Each arm of a drone folds up for transport about one horizontal pin, which this job covers.

1. The fork on the body has two cheeks, 6.6 thick and 39.4 over their outsides, with reamed 8 mm bores.
2. Between them turns the arm's tongue, 24 wide, on two bushes of 8 mm bore with a PTFE lining. Each bush reaches 6.5 into the tongue from its side.
3. At full thrust, with the arm locked, the pin carries 2.8 kN across its axis.
4. The arm is folded by hand several times a day. The pin must not work out under vibration, but a mechanic must be able to remove it.
5. Rain and crop chemicals reach it.
6. Yearly need: 400.

Shear is no problem: 2,800 N over two sections of 50 mm² is 28 MPa. Bending decides the steel. Half the load acts about 7.6 mm from the middle of each cheek, so the pin carries 1,400 × 7.6 / 50 = about 210 MPa, which is where soft stainless starts to yield. 420, hardened to 45 HRC, has several times that strength and also gives the bushes a hard face to run on. But it falls short on point 5: it stands rain, yet the chlorides in crop chemicals pit it. So I take 17-4PH, hardened by ageing at 550 °C. That yields at about 1,000 MPa, nearly five times the 210, is still hard enough for the bushes, and resists corrosion about as well as 304.

The pin is turned, hardened, then ground to 7.97, so it slides through the reamed bores with 0.03 play and leaves the lining smooth. A wheel can't reach into a sharp corner under the head, and the thicker ring left there would keep the head off the cheek: so a relief 1 wide and 0.2 deep is turned there before hardening. It lies at the cheek's outer face, where the pin hardly bends, and leaves 5.6 of that cheek's 6.6 to bear on the pin.

A head 13 across and 3 high bears on one cheek. At the far end a groove of 6 mm takes an E-clip, with 0.3 end play over the fork: 0.2 between fork and groove, and 0.1 of the 0.7 clip in its 0.8 groove. The clip comes off with a simple tool. A 0.5 chamfer leads the pin through the bushes.

The model, in CadQuery:

```python
"""Pivot pin, of aged 17-4PH stainless. Its head bears on z = 0; the groove takes an E-clip DIN 6799 6."""

import cadquery as cq

LEAD_IN = 0.5
ROOT_W = 39.4
PIN_D = 8
PIN_PLAY = 0.03
PIN_HEAD = (13, 3)
PIN_RELIEF = (1, 0.2)  # width and depth, under the head, where the grinding wheel runs out
CLIP_GROOVE = (6, 0.8)
PIN_GRIP, PIN_L = ROOT_W + 0.2, ROOT_W + 3.6

r, head, groove, far = (PIN_D - PIN_PLAY) / 2, PIN_HEAD[0] / 2, CLIP_GROOVE[0] / 2, -PIN_GRIP - CLIP_GROOVE[1]

# The outline (radius, z) of the turned piece.
half_section = [
    (0, -PIN_L),
    (r - LEAD_IN, -PIN_L),
    (r, LEAD_IN - PIN_L),
    (r, far),
    (groove, far),
    (groove, -PIN_GRIP),
    (r, -PIN_GRIP),
    (r, -PIN_RELIEF[0]),
    (r - PIN_RELIEF[1], -PIN_RELIEF[0]),
    (r - PIN_RELIEF[1], 0),
    (head, 0),
    (head, PIN_HEAD[1]),
    (0, PIN_HEAD[1]),
]
pin = cq.Workplane("XZ").polyline(half_section).close().revolve(360, (0, 0, 0), (0, 1, 0))

result = pin
```
